- Covers the elbow motor and cables at the rear of a robot's arm housing. It carries no load.
- Datum: x forward from the elbow axis, y outward and z up from the forearm axis.
- Housing plate: flat face at y = −40, left as cast. M6 screws come through it at (x, z) −112, 53; −160, 49; −191, 14; −186, −22; −181, −56; −176, −90; −171, −126; −165, −160; −146, −179; −116, −180.
- Four tapped M6 lugs, milled: (22, 55) with its face at y = 70.7; (28, −16), (28, −79) and (28, −139) at y = 145.7.
- Housing mouth at x = 57: y to 157, z from −190 to 78. Its outer corners are cut off, from (y, z) 157, −8 to 72, 75 and from 157, −155 to 110, −186. The outsides should run on.
- Motor: 126 mm square round (−88, −86), out to y = 148, plugs down to z = −178.
- Housing ribs near roof and floor, z = 66 and −178, out to y = 48.
- Spatter and knocks; removed for service. 1,000 a year.

This is a deep, faceted shell that has to continue the housing's shape and take spatter, so I cast it in A356 like a lid, over one core. The 5 mm wall puts the inside face at y = 152, which clears the motor by 4 mm.

Only the milled rim at y = −40 seats. The bosses over the four lugs stop 0.3 mm above them, so those screws pull the open front end down instead of fighting the rim for contact. The boss faces lie 111 and 186 mm from the rim, and a casting strays by more than 0.3 mm over that length: left as cast, a boss could land first and hold the rim off. So they have 3 mm of stock and are milled to y = 71 and 146 in the rim's setting, by a 20 mm cutter that reaches in through the open side. The housing's plate under the rim is as cast, while its lugs are milled, so it strays from them as much. I've asked the housing's designer for 3 mm of stock on the plate and a cut to y = −40 under the rim, in the lugs' setting; without that cut the gap isn't sure.

At the mouth the front edge leans back by the mould's draft. Left as cast, it would stand 0.2 mm from the housing at the rim, which is less than two painted cast edges can keep, and the cover could foul the housing before its screws line up. So the edge is milled back to x = 55. That leaves 2 mm from the rim out to y = 28; from there the cast edge leans away, and the gap opens to about 5 mm at the outer face.

The ten rim screws come from the housing's side into tapped bosses that fade out up the wall. The other four go in from outside; the three on the broad face are sunk 6 mm, flush with it. Outer corners are rounded to 18 mm and inner ones to 13, which keeps the wall even round the bends. Three slanting slots lie low on the outer side.

CAD program (CadQuery, mm):

```python
"""Arm cover."""

import math
import cadquery as cq

STOCK = 3
DRAFT = math.tan(math.radians(1.5))
DRILL_POINT = math.tan(math.radians(20))

SEAM_X = 57
ARM_NEAR = 157
ARM_TOP = 78
ARM_BOTTOM = -190
PLATE_Y = -40
COVER_WALL, COVER_GAP = 5, 1.5
COVER_LUGS = [(22, 55, 71), (28, -16, 146), (28, -79, 146), (28, -139, 146)]  # x, z, and y of the cover's boss over the lug
SEAM_GAP = 2  # the front edge is milled back this far from the housing's mouth, which is as cast
COVER_RIM = [(-112, 53), (-160, 49), (-191, 14), (-186, -22), (-181, -56), (-176, -90), (-171, -126), (-165, -160), (-146, -179), (-116, -180)]
COVER_FACETS = [((SEAM_X, ARM_NEAR, 0), (0, 1, 0)), ((SEAM_X, PLATE_Y, ARM_TOP), (-0.088, 0.026, 1)), ((SEAM_X, ARM_NEAR, -8), (-0.06, 0.98, 1)),
                ((SEAM_X, PLATE_Y, ARM_BOTTOM), (0, 0.026, -1)), ((SEAM_X, ARM_NEAR, -155), (-0.02, 0.66, -1)), ((-207, PLATE_Y, 54), (-1, 0.03, -0.148)),
                ((-160, ARM_NEAR, -80), (-1, 0.8, -0.148))]
COVER_SLOTS = (-22, -68, -114)


def cover_body(wall, radius):
    body = cq.Workplane("XY").box(400, 300, 400).translate((-80, 40, -50))
    for origin, normal in COVER_FACETS:
        beyond = cq.Workplane(cq.Plane(origin=origin, normal=normal)).workplane(offset=-wall).rect(2000, 2000).extrude(1000)
        body = body.cut(beyond)
    return body.edges().filter(lambda e: e.Center().x < 119 and e.Center().y > -109).fillet(radius)


def across(y):
    """A workplane across y, drawn in x and z; its normal is -y."""
    return cq.Workplane("XZ", origin=(0, y, 0))


cover = cover_body(0, 18).cut(cover_body(COVER_WALL, 13))

# screw bosses, kept inside the wall
clip = cover_body(COVER_WALL / 2, 15)
for x, z in COVER_RIM:
    boss = (
        across(PLATE_Y - STOCK).moveTo(x, z).circle(9)
        .workplane(offset=-20 - STOCK).moveTo(x, z).circle(8)
        .workplane(offset=-24).moveTo(x + 0.05 * (x + 70), z + 0.055 * (z + 65)).circle(2)
        .loft(ruled=True)
    )
    cover = cover.union(clip.intersect(boss))
for x, z, y in COVER_LUGS:
    boss = (
        across(y - STOCK).moveTo(x, z).circle(9)
        .workplane(offset=-34 - STOCK).moveTo(x, z).circle(11)
        .loft(ruled=True)
    )
    cover = cover.union(clip.intersect(boss))

# slots
slot_length, slot_angle = math.hypot(40, 14), math.degrees(math.atan2(-14, 40))
for x in COVER_SLOTS:
    slot = (
        cq.Workplane("XZ", origin=(x - 20, 100, -167)).slot2D(slot_length + 9, 9, slot_angle)
        .workplane(offset=100 - ARM_NEAR).slot2D(slot_length + 6, 6, slot_angle)
        .loft(ruled=True)
    )
    cover = cover.cut(slot)

# rim and front edge: milled near the rim, drafted beyond
front, far = SEAM_X - SEAM_GAP, ARM_NEAR + 5
drafted_front = SEAM_X - COVER_GAP - 4
envelope = (
    cq.Workplane("XY")
    .polyline([(-300, PLATE_Y), (front, PLATE_Y), (front, far - (front - drafted_front) / DRAFT), (drafted_front, far), (-300, far)])
    .close()
    .extrude(300, both=True)
)
cover = cover.intersect(envelope)

# boss faces, screw seats and holes
for x, z, y in COVER_LUGS:
    above = ARM_NEAR - 151 if y > 100 else 24
    cover = (
        cover
        .cut(across(y).moveTo(x, z).circle(10).extrude(STOCK + 0.5))
        .cut(across(y + COVER_WALL).moveTo(x, z).circle(7).extrude(-above - 0.5))
        .cut(across(y + COVER_WALL).moveTo(x, z).circle(3.3).extrude(COVER_WALL + STOCK))
    )

# M6 threads in the rim
thread = (
    cq.Workplane("XY")
    .polyline([(0, PLATE_Y - 0.5), (3, PLATE_Y - 0.5), (3, PLATE_Y + 12), (2.5, PLATE_Y + 12),
               (2.5, PLATE_Y + 14), (0, PLATE_Y + 14 + 2.5 * DRILL_POINT)])
    .close()
    .revolve(360, (0, 0, 0), (0, 1, 0))
)
for x, z in COVER_RIM:
    cover = cover.cut(thread.translate((x, 0, z)))

result = cover
```
